In a satellite's battery, twelve cells and a phone stand in a plastic holder, and this part carries that holder. It lies 2 mm above a live 1.6 mm contact board. Places are y/z in millimetres from the craft's axis. Holder collars, 9.8 mm wide, reach 2.5 mm into it round the cells' live springs, at 32.4/−8.8, 18.7/5, 5/18.7, −8.8/32.4, 37.4/10, 23.7/23.7, 10/37.4, −36.5/−36.5, −36.5/−16.5, −16.5/−36.5, −16.5/−16.5 and 3/−26.7. M3 posts clamp it at 29/39, −41/24, 41/−24 and −26.5/−26.5. M2 holder screws pass into 2 mm standoffs, soldered to the board, at −43.4/−26.5, −26.5/−43.4, −17/43.4, 22/43.4, 43.4/−17, 20.1/−7.4, −7.4/20.1 and −2.8/−13.4. The holder's rim is 90 mm square inside, its corners cut off by 7.1 mm and the −y/−z one by 1.1 mm, with 6.6 mm bays at the five outer screws. Leads cross from the −y edge to y = −22.5, between z = −5 and 11; a switch fills the +y/−z corner from 40 mm out. It bears up to 160 N steadily and 270 N more in launch peaks. Three yearly.

Stiffness decides this part, because any sag ends up on the board's solder joints. I choose 3 mm of 6061-T6. By E·t³ it is about 20 times as stiff as the 1.6 mm board it protects. I put the stress at the launch peak below 100 MPa, an estimate still to be tested.

The outline is 89.4 mm square, 0.3 mm inside the holder's rim, with a 6 mm lobe in each bay to reach the outer screws. The collars get 10.4 mm holes. At their closest, 19.4 mm apart, these leave webs of 9 mm, which carry the load to the four posts. Post holes are 3.4 mm, screw holes 2.4 mm. One edge is open for the leads and one corner for the switch.

It is a flat part with many openings, so it is laser-cut, and the small holes are drilled in a jig. All edges are broken by 0.3 mm, since the coating is thin and chips on a sharp edge. Hard anodising then insulates it from the live board underneath.

The part in FreeCAD (millimetres):

```python
"""Pressure plate. Its x and y are the craft's y and z; z = 0 is the face toward the contact board."""

from math import atan2, degrees, dist, radians, sin, sqrt

import FreeCAD as App
import Part
from FreeCAD import Vector

SIDE = 100
HALF = SIDE / 2
PRESSURE_PLATE = 3
PRESSURE_PLAY = 0.3
PRESSURE_LOBE = 6
PRESSURE_POST_HOLE = 3.4
POSTS = [(29, 39), (-41, 24), (41, -24), (-26.5, -26.5)]


def slant(along, out):
    """A place from the phone's own directions: toward its trackball end, and out of its screen."""
    return ((out - along) / sqrt(2), (out + along) / sqrt(2))


CELL_PITCH = 19.4
CELL_ROW = 16.7
CELL_BLOCK, CELL_LONE = (-36.5, -16.5), -21
CELLS = [
    *[slant((k - 1.5) * CELL_PITCH, CELL_ROW) for k in range(4)],
    *[slant((k - 1) * CELL_PITCH, CELL_ROW + CELL_PITCH * sin(radians(60))) for k in range(3)],
    *[(y, z) for y in CELL_BLOCK for z in CELL_BLOCK],
    slant(CELL_LONE, -CELL_ROW),
]
SLEEVE = 9.8
CORE = 93
CORE_CHAMFER = 8
PILLAR_CHAMFER = 2
BASE_RIM = 1.5
HOLDER_SCREW_AT = 43.4
HOLDER_SCREWS = [(-HOLDER_SCREW_AT, -26.5), (-26.5, -HOLDER_SCREW_AT), (-17, HOLDER_SCREW_AT), (22, HOLDER_SCREW_AT), (HOLDER_SCREW_AT, -17)]
BASE_TIES = [*HOLDER_SCREWS, slant(-CELL_PITCH, 9), slant(CELL_PITCH, 9), slant(-7.5, -11.5)]  # three more hold the base holder's middle down on the pressure plate
PRESSURE_WINDOW = [(-HALF, -5), (-11, -5), (-11, -0.5), (-22.5, 11), (-HALF, 11)]
SWITCH_NOTCH = (40, -8.6, 7)  # from the middle along the phone, and its two sides
M2_HOLE = 2.4


def prism(points):
    wire = Part.makePolygon([Vector(x, y, 0) for x, y in [*points, points[0]]])
    return Part.Face(wire).extrude(Vector(0, 0, PRESSURE_PLATE))


def cylinders(places, radius):
    return [Part.makeCylinder(radius, PRESSURE_PLATE, Vector(x, y, 0)) for x, y in places]


def upright_edges(shape):
    """The edges through the plate's thickness have their centres at half its height."""
    return [e for e in shape.Edges if abs(e.CenterOfMass.z - PRESSURE_PLATE / 2) < 0.01]


def switch_notch():
    start, low, high = SWITCH_NOTCH
    notch = Part.makeBox(HALF, high - low, PRESSURE_PLATE, Vector(start, low, 0))
    notch = notch.makeFillet(1.5, upright_edges(notch))
    return notch.rotated(Vector(0, 0, 0), Vector(0, 0, 1), -45)


def holder_outline(inset):
    """One corner stays nearly square: it is the outer pillar of the corner cell's pocket."""
    a = CORE / 2 - inset
    # moving all sides inward shortens the chamfers
    c = CORE_CHAMFER - (2 - sqrt(2)) * inset
    p = PILLAR_CHAMFER - (2 - sqrt(2)) * inset
    return [(-a + p, -a), (a - c, -a), (a, -a + c), (a, a - c), (a - c, a), (-a + c, a), (-a, a - c), (-a, -a + p)]


def pressure_body():
    """Lies inside the base holder's rim, with a lobe in each of its bays."""
    body = prism(holder_outline(BASE_RIM + PRESSURE_PLAY))
    # each lobe's seam points to the middle, so that it vanishes inside the plate
    lobes = [
        lobe.rotated(Vector(x, y, 0), Vector(0, 0, 1), degrees(atan2(-y, -x)))
        for lobe, (x, y) in zip(cylinders(HOLDER_SCREWS, PRESSURE_LOBE / 2), HOLDER_SCREWS)
    ]
    body = body.multiFuse(lobes).removeSplitter()

    body = body.cut(switch_notch())
    mouth = sorted(upright_edges(body), key=lambda e: e.CenterOfMass.x - e.CenterOfMass.y)[-2:]
    body = body.makeFillet(1, mouth)

    body = body.cut(prism(PRESSURE_WINDOW))
    corners = [
        e for e in upright_edges(body)
        if any(dist((e.CenterOfMass.x, e.CenterOfMass.y), corner) < 0.01 for corner in PRESSURE_WINDOW)
    ]
    body = body.makeFillet(2, corners)

    return body.cut(cylinders(CELLS, SLEEVE / 2 + PRESSURE_PLAY))


plate = pressure_body()
plate = plate.cut(cylinders(POSTS, PRESSURE_POST_HOLE / 2))
plate = plate.cut(cylinders(BASE_TIES, M2_HOLE / 2))

result = plate
Part.show(result)
```
